- One of two bearers under a sampling shelf at the bow of an underwater vehicle.
- Datum: the front edge of the skid's floor plate, with its top face as zero height.
- The bearer runs from 100 mm ahead of that edge to 330 mm behind it.
- It stands on the floor plate. The shelf's underside lies 76.2 mm above the floor.
- The floor has windows 104 mm square, centred under the bearer, that begin 42.5, 172.5 and 302.5 mm behind the edge. The bearer rests on the lands ahead of them, which are 42.5, 26 and 26 mm long.
- The shelf plate's side edge lies 15 mm outboard of the bearer's centre line. Its ends stop 8 mm short of the bearer's.
- A front bar of 6061 box butts against the inboard face.
- Load: 90 kg of rock on the shelf, shared by two bearers, at three times its weight in a snatch.
- Sea water, 610 bar. Two a year.

A piece of 76.2 × 50.8 mm box section stood on edge gives the shelf its height with no packing. It is 6061 with a 4.76 mm wall, sawn to 430 mm and welded to the floor's three lands, 94.5 mm in all along each side.

The 50.8 mm width puts the rail's edge 10 mm outside the shelf plate, which makes a ledge for the weld. The plate's short ends leave one there too.

The front 100 mm overhang the floor. If one rail's whole share of the rock sat at the tip, 45 × 3 × 9.81 = 1.3 kN would bend it with 0.13 kN·m. On 22,400 mm³ that is 6 MPa, so the load doesn't set the section. Levered about the floor's edge, it pulls at the second land, 160 mm back, with 0.13 / 0.16 = 0.8 kN, which is little for two 26 mm welds.

Both ends stay open. The rail floods and drains through them and needs no holes.

The part in CadQuery (millimetres):

```python
"""Shelf rail. The bow lies toward -x; the floor plate's front edge is at x = -1420 and its top face at z = -38.1."""

import cadquery as cq

TUBE_W = 50.8
RUNNER_H = 76.2
RUNNER = (TUBE_W, RUNNER_H, 4.76)
SHELF_X = (-1520, -1090)

width, height, wall = RUNNER
x0 = SHELF_X[0]
x1 = SHELF_X[1]

result = (
    cq.Workplane("YZ", origin=(x0, 0, 0))
    .rect(width, height)
    .rect(width - 2 * wall, height - 2 * wall)
    .extrude(x1 - x0)
)
```
